In a parallel gripper, this piece joins a sliding carrier inside the body to a finger base outside; 400 are needed a year. Take x outward along the stroke and y across, from the middle of the head, and z from the carrier's top. The carrier has M6 threads at (-27, -0.5) and (0, -0.5), and 4 mm pins at x = ±15, standing 4.5 mm out. The base lands at z = 23.5, with M6 screws at x = ±11 that reach 11 mm down, and a tongue across the middle, 3.96 mm wide and 2.5 mm high. A chip shutter with a 40.4 × 15.4 mm window rides round the head, its underside at z = 14.4. The slot round the head is 16.5 mm wide; under the shutter there is room to x = -41. The finger pushes outward with 588 N, 151 mm above the carrier at y = 20.5, and with 1,600 N in a jam. Bases are changed often.

Often-changed screws wear threads in aluminium, so I mill the jaw from C45 and blacken it. The head is 40 × 15 mm, which leaves 0.2 mm all round in the shutter's window.

The finger's push tips the jaw about its outer end. A tail, 19 mm long and 14.4 mm high, runs inward under the shutter and takes the second carrier screw. That screw is 47 mm from the tipping edge. It sees 588 × 151 × 47 / (47² + 20²) = 1.6 kN at full grip and 4.4 kN in a jam, which an M6 holds. Two pin holes, 30 mm apart, take the sideways twist.

Both carrier screws go in from above, through 11 mm counterbores that leave 8 mm under the heads. The one in the head leaves a wall of only 1.5 mm on one side, another reason for steel. A cross slot, 4 mm wide and 3 mm deep, takes the tongue on both sides of that counterbore. The base's threads are 12.5 mm deep.

CAD program (CadQuery, mm):

```python
"""Jaw."""

import cadquery as cq

LEAD_IN = 0.4
CHANNEL_Z = 117.5
SHUTTER_T = 0.8
SHUTTER_PLAY = 0.3
SHUTTER_Z = CHANNEL_Z - SHUTTER_PLAY - SHUTTER_T
JAW_L = 40
JAW_W = 15
JAW_Z = 102
JAW_TOP = 125.5
JAW_CHAMFER = 0.5
JAW_TAIL, JAW_GRIP, JAW_DOWEL_X = 19, 8, (-15, 15)
JAW_SCREWS = [(x, -0.5) for x in (-27, 0)]  # from the jaw's middle; set off it, away from the carrier's counterbores
BASE_SCREW_X = (-11, 11)
KEY_W = 4
KEY_DEEP = 3
PITCH = {2: 0.4, 3: 0.5, 4: 0.7, 5: 0.8, 6: 1, 8: 1.25}
CORE = {2: 1.6, 3: 2.5, 4: 3.3, 5: 4.2, 6: 5, 8: 6.8}
CLEAR = {2: 2.4, 3: 3.4, 4: 4.5, 6: 6.6}
COUNTERBORE = {3: 6, 4: 7.5, 6: 11}
FIT = 0.02  # a pressed dowel's hole is so much smaller, a slip fit so much looser
RUN_OUT, REAM_STOCK, REAM_OVER = 3, 0.2, 0.6  # pitches drilled past a thread; what a reamer takes, and stops short by


def level(body, face, points):
    """Places on the top (">Z") or bottom ("<Z") face of the body."""
    return body.faces(face).workplane(origin=(0, 0, 0)).pushPoints(points)


def tapped(body, face, points, d, depth):
    body = level(body, face, points).hole(d, depth)
    return level(body, face, points).hole(CORE[d], depth + RUN_OUT * PITCH[d])


def reamed(body, face, points, d, depth):
    body = level(body, face, points).cskHole(d, d + 2 * LEAD_IN, 90, depth)
    return level(body, face, points).hole(round(d, 1) - REAM_STOCK, depth + REAM_OVER)


high, tail = JAW_TOP - JAW_Z, SHUTTER_Z - JAW_Z
jaw = (
    cq.Workplane("XY")
    .box(JAW_L, JAW_W, high, centered=(True, True, False))
    .edges("|Z and >X")
    .chamfer(JAW_CHAMFER)
)
# the shutter lies on this tail
jaw = jaw.union(
    cq.Workplane("XY", origin=(-(JAW_L + JAW_TAIL) / 2, 0, 0))
    .box(JAW_TAIL, JAW_W, tail, centered=(True, True, False))
)
jaw = jaw.cut(
    cq.Workplane("XY", origin=(0, 0, high - KEY_DEEP))
    .box(KEY_W, JAW_W, KEY_DEEP, centered=(True, True, False))
)
jaw = level(jaw, ">Z", JAW_SCREWS).cboreHole(CLEAR[6], COUNTERBORE[6], high - JAW_GRIP)
jaw = tapped(jaw, ">Z", [(x, 0) for x in BASE_SCREW_X], 6, 12.5)
jaw = reamed(jaw, "<Z", [(x, 0) for x in JAW_DOWEL_X], 4 + FIT, 5)

result = jaw
```
